Enamelled wire must not touch the steel of the stator slot it lies in. This part insulates one slot of a 230 V servo motor.

- The slot is 120 mm long. From the motor's axis it runs from 40.5 mm radius, where it is 11.4 mm wide, to 59 mm, where it is 21.3 mm wide with 1.5 mm corners.
- The inner side opens through a 4 mm mouth, which must stay free for a winding needle.
- At both ends of the core, insulating caps on the teeth stand 3 mm high; no steel may show between them and this part.
- A strip slid in under the mouth later closes the slot, between the sides of this part.
- At least 250 mm² of the slot must remain for wire.
- 145 °C in service, 180 °C in the varnish oven.
- 48,000 a year.

Aramid paper withstands the oven and soaks up varnish, which later fixes it in place. It comes flat, so each liner is a die-cut rectangle, folded hot into a U that follows the slot.

Paper 0.3 mm thick takes about 57 × 0.3 = 17 mm² of a 300 mm² slot. That leaves enough room for the wire and the closing strip.

The length is 126 mm: the core's 120 mm and a 3 mm cuff at each end. The cuffs end level with the caps on the teeth, so wire leaving the slot meets no bare edge.

The legs run the full depth of the slot and stop at the tooth tips. The closing strip then lies between them, and the mouth stays open for winding.

The model, in FreeCAD:

```python
"""Slot liner."""

from math import cos, pi, tan
import FreeCAD as App
import Part
from FreeCAD import Vector

STACK_L = 120
SLOTS = 12
TOOTH_W = 10
SLOT_IN = 40.5
SLOT_OUT = 59
SLOT_R = 1.5
LINER_T = 0.3
LINER_CUFF = 3


def between_teeth(start, end, inset):
    """The corners of a trapezium along x that stands inset off two parallel-sided teeth."""
    a = pi / SLOTS
    inner, outer = (u * tan(a) - (TOOTH_W / 2 + inset) / cos(a) for u in (start, end))
    return Vector(start, -inner), Vector(end, -outer), Vector(end, outer), Vector(start, inner)


def slot(start, length, inset=0):
    """A stator slot, from start outward."""
    end = SLOT_OUT - inset
    corners = between_teeth(start, end, inset)
    profile = Part.Face(Part.makePolygon([*corners, corners[0]]))
    s = profile.extrude(Vector(0, 0, length))
    # the two upright edges at the outer end
    edges = [e for e in s.Edges
             if e.CenterOfMass.x > end - 0.01 and abs(e.CenterOfMass.y) > 1]
    return s.makeFillet(SLOT_R - inset, edges)


length = STACK_L + 2 * LINER_CUFF
result = slot(SLOT_IN, length).cut(slot(SLOT_IN, length, LINER_T))
Part.show(result)
```
